Behind a charging socket's housing, one seal must close all seven contacts and roof the open drain channels. Datum: AC axis, seen from behind, mm.

1. Clamped in a fixed 2.4 gap. The clamping faces are a 47 circle at the datum, a 66 x 39 oval at (0, -41.3) and a 15 x 18 upright slot at (0, -60.5).
2. Contact shoulders pass through: 7 at (±7.85, 6.8); 6 at (0, -10.6); 4.6 at (±10.65, -5.6); 12.6 at (±13.5, -41.3).
3. Posts of 6.6 pass at (0, 18.7) and (±13, -13.4).
4. Water passes to a 9 bore at (0, -62).
5. Behind it, 1,000 V collars, 19 wide and 5 thick, surround the 12.6 shoulders. Creepage between them: 14. A slot 2.4 x 22.4, 5.2 deep, lies free midway.
6. It holds a 3 x 8 resistor upright at (-4.6, -2.2), in a 5.6 hole.
7. Up to 90 °C.
8. 20,000 a year.

Silicone keeps its spring at 90 °C beside the contacts and insulates. Compression moulding forms the sheet and its raised features together, parted at the back face.

- **Sheet:** 3 mm thick, so the 2.4 mm gap squeezes it 20%. Its outline follows the clamping faces, which puts the whole rim under pressure.
- **Contact holes:** each 0.6 mm smaller than its shoulder, so the rubber hugs the pin.
- **Barrier:** the collars are only 27 - 19 = 8 mm apart. A wall 2 mm thick, 22 mm long and 4.7 mm high stands in the free slot. The path over it is 3 + 4.7 + 2 + 4.7 + 3 = 17.4 mm, and round its ends about 16 mm.
- **Resistor cup:** 5 mm outside with a 2.8 mm bore, a light grip on the 3 mm body. The sheet closes its floor, so no water enters there.
- **Drain:** a 10 mm hole leaves the 9 mm bore free.

CAD program (CadQuery, mm):

```python
"""Rear gasket. Roofs the drain channel, hugs each pin and lies under its collar; a barrier parts the DC poles and a cup holds the resistor"""

import cadquery as cq

WALL = 2
PLAY = 0.2
POWER_AT, SIGNAL_AT, EARTH_AT = [(-7.85, 6.8), (7.85, 6.8)], [(-10.65, -5.6), (10.65, -5.6)], (0, -10.6)
DC_Y = -41.3
DC_PITCH = 27
DC_AT = [(-DC_PITCH / 2, DC_Y), (DC_PITCH / 2, DC_Y)]
DC_SHROUD = 39
SPOUT_Y = -62
GASKET_T = 3
GASKET_GAP = 2.4
GASKET_HUG = 0.6
LAND = 2.5
DC_TAIL = dict(shoulder=12.6)
AC_TAIL = dict(shoulder=7)
EARTH_TAIL = dict(shoulder=6)
SIGNAL_TAIL = dict(shoulder=4.6)
AC_CONTACTS = [(POWER_AT, AC_TAIL), ([EARTH_AT], EARTH_TAIL), (SIGNAL_AT, SIGNAL_TAIL)]
SUMP_Y = -60.5
SUMP_W = 10
SUMP_L = 13
SCREW_BOSS = 6.6
REAR_D = 47
CAP_SCREWS = [(0, 18.7), (-13, -13.4), (13, -13.4)]
BARRIER_H = 5
BARRIER_L = 22
RESISTOR_AT = (-4.6, -2.2)
RESISTOR_D = 3
CUP_D = 5


top = (GASKET_T - GASKET_GAP) / 2
gasket = (
    cq.Workplane("XY", origin=(0, 0, top))
    .circle(REAR_D / 2)
    .extrude(-GASKET_T)
    .pushPoints([(0, DC_Y)])
    .slot2D(DC_PITCH + DC_SHROUD, DC_SHROUD)
    .extrude(-GASKET_T)
    .pushPoints([(0, SUMP_Y)])
    .slot2D(SUMP_L + 2 * LAND, SUMP_W + 2 * LAND, 90)
    .extrude(-GASKET_T)
)
for places, tail in [*AC_CONTACTS, (DC_AT, DC_TAIL)]:
    gasket = gasket.pushPoints(places).circle((tail["shoulder"] - GASKET_HUG) / 2).cutBlind(-GASKET_T)
gasket = (
    gasket.pushPoints(CAP_SCREWS)
    .circle(SCREW_BOSS / 2)
    .cutBlind(-GASKET_T)
    .pushPoints([(0, SPOUT_Y)])
    .circle(SUMP_W / 2)
    .cutBlind(-GASKET_T)
    .pushPoints([(0, DC_Y)])
    .rect(WALL, BARRIER_L)
    .extrude(BARRIER_H - top)
    .pushPoints([RESISTOR_AT])
    .circle(CUP_D / 2)
    .circle((RESISTOR_D - PLAY) / 2)
    .extrude(BARRIER_H - top)
)

result = gasket
```
